A 0.9 kg battery is strapped to the flat deck of a quadcopter and must neither slide nor chafe. This piece lies between them; 150 a year.

Positions in mm from the middle of the deck's six strap slots, x left, y aft.
- Room: strap slots begin at x ±25.2; screw heads begin at y −118 and 114.
- Press: up to 68 N, outdoors.
- The deck's openings stay open: a triangle (0, −75), (±16.5, −115.5); a kite (0, −51.5), (±10.7, −26), (0, −14); a rectangle 25 wide × 14 long at y 84. On each side: triangles (13.7, −84), (13.7, −44), (5.2, −64) and (13.7, −8), (13.7, 10), (6.8, 1), and a four-sided one (6, 22.5), (14, 32.5), (14, 49.5), (6, 40).
- Their corners are rounded 1.1, except 4 at the first triangle's base and 6 on the rectangle.
- It must stay on the deck when the battery is changed.

Grip and weather resistance point to EPDM rubber. I cut it by laser from 2 mm self-adhesive sheet, which needs no tool for 150 a year and keeps the pad on the deck when the battery comes off.

The pad is 45 × 194 mm. Its long edges stay 2.7 mm inside the strap slots, so the webbing runs down beside it without catching an edge. Its ends stop well short of the screw heads, and its corners are rounded to 7 mm so that they don't peel easily.

The openings repeat the deck's own outlines, so no rubber spans a hole without backing. The foremost triangle runs out through the pad's front edge as a notch about 18 mm wide. Behind the rear rectangle a 6 mm strip closes the pad. The pressure is low: even on a tenth of the 8,730 mm² outline, 68 N is under 0.1 MPa.

The model, in build123d:

```python
"""Battery pad."""

import functools
from build123d import *

CORNER_R = 1.1  # most corners of the deck's openings
TOP_MIDDLE_WINDOWS = [
    [(0, -75, CORNER_R), (-16.5, -115.5, 4), (16.5, -115.5, 4)],
    [(0, -51.5, CORNER_R), (10.7, -26, CORNER_R), (0, -14, CORNER_R), (-10.7, -26, CORNER_R)],
]
TOP_SIDE_WINDOWS = [
    [(13.7, -84, CORNER_R), (13.7, -44, CORNER_R), (5.2, -64, CORNER_R)],
    [(13.7, -8, CORNER_R), (13.7, 10, CORNER_R), (6.8, 1, CORNER_R)],
    [(6, 22.5, CORNER_R), (14, 32.5, CORNER_R), (14, 49.5, CORNER_R), (6, 40, CORNER_R)],
]
TAIL_WINDOW = (84, 25, 14, 6)
PAD_W, PAD_L, PAD_T, PAD_R = 45, 194, 2, 7
SIDES = (1, -1)


def contour(rows):
    """A face from corners (x, y, radius, hollow), anticlockwise; hollow bows the edge to the next corner inward."""
    rows = [(*row, 0)[:4] for row in rows]
    with BuildSketch() as sketch:
        with BuildLine():
            for (x, y, _, hollow), (x1, y1, *_) in zip(rows, rows[1:] + rows[:1]):
                if hollow:
                    SagittaArc((x, y), (x1, y1), hollow)
                else:
                    Line((x, y), (x1, y1))
        make_face()
        for x, y, radius, _ in rows:
            if radius:
                fillet(sketch.vertices().sort_by_distance((x, y, 0))[0], radius)
    face = sketch.face()
    return face if face.normal_at().Z > 0 else -face


def windows(middle, side):
    return [contour(w) for w in middle] + [contour([(s * x, y, r) for x, y, r in w]) for w in side for s in SIDES]


@functools.cache
def deck_windows():
    """The openings that the top plate and the battery pad share."""
    with BuildSketch() as cut:
        add(windows(TOP_MIDDLE_WINDOWS, TOP_SIDE_WINDOWS))
        with Locations((0, TAIL_WINDOW[0])):
            RectangleRounded(*TAIL_WINDOW[1:])
    return cut.sketch


with BuildPart() as pad:
    with BuildSketch():
        RectangleRounded(PAD_W, PAD_L, PAD_R)
        add(deck_windows(), mode=Mode.SUBTRACT)
    extrude(amount=PAD_T)

result = pad.part
```
